A lifting column stands on a plate that slides sideways on three rail blocks. Please design the piece that carries the rear block's rail on the vehicle frame.

Datum: the rail's middle, on the frame's 10 mm steel top plate. The block's upper face must lie 93 mm above it. Rail and block together are 70 mm high. The rail is 45 mm wide, with holes for M12 screws every 105 mm. The block is 139 mm long and moves 50 mm each way, or 55 mm when it runs into its buffers.

The column's load hangs far forward, so this block pulls upward, with up to 14 kN in the hardest stop. On one side the top plate ends 35 mm from the rail's middle. The rail must lie flat and level with the one under the two front blocks. We need 120 a year.

The heights leave 93 - 70 = 23 mm for this piece. I make it a plain S355 bar, welded to the frame and milled on top, so that the rail gets a flat seat at the right level.

The block covers 139 + 2 x 55 = 249 mm, so the bar is 260 mm long. At 50 mm wide it shows 2.5 mm on each side of the rail and stays 10 mm inside the plate's edge.

Three M12 threads go right through, at the middle and 105 mm to each side. If one screw took the whole 14 kN, its 84 mm² stress area would see 167 N/mm². Threading the bar itself means that nobody has to reach under the frame with a nut.

The model, in OpenSCAD:

```openscad
// Rear shift seat. x runs along the rail; z = 0 is the milled top under the rail's middle, 23 mm above the frame's top plate.

$fn = 96;
eps = 0.01;

TOP_Z = 365;
RAIL_HOLE_D = 12;
RAIL_PITCH = 105;
BLOCK_H = 70;
PLATFORM_Z = 458;
SEAT_W = 50;
SHIFT_SEAT_T = PLATFORM_Z - BLOCK_H - TOP_Z;

function row(pitch, count, middle = 0) =
    [for (k = [0 : count - 1]) middle + pitch * (k - (count - 1) / 2)];

function rail_holes(length) =
    row(RAIL_PITCH, floor((length - 30) / RAIL_PITCH) + 1);

length = 260;
width = SEAT_W;
height = SHIFT_SEAT_T;

difference() {
    translate([-length / 2, -width / 2, -height])
        cube([length, width, height]);
    for (x = rail_holes(length))
        translate([x, 0, -height - eps])
            cylinder(d = RAIL_HOLE_D, h = height + 2 * eps);
}
```
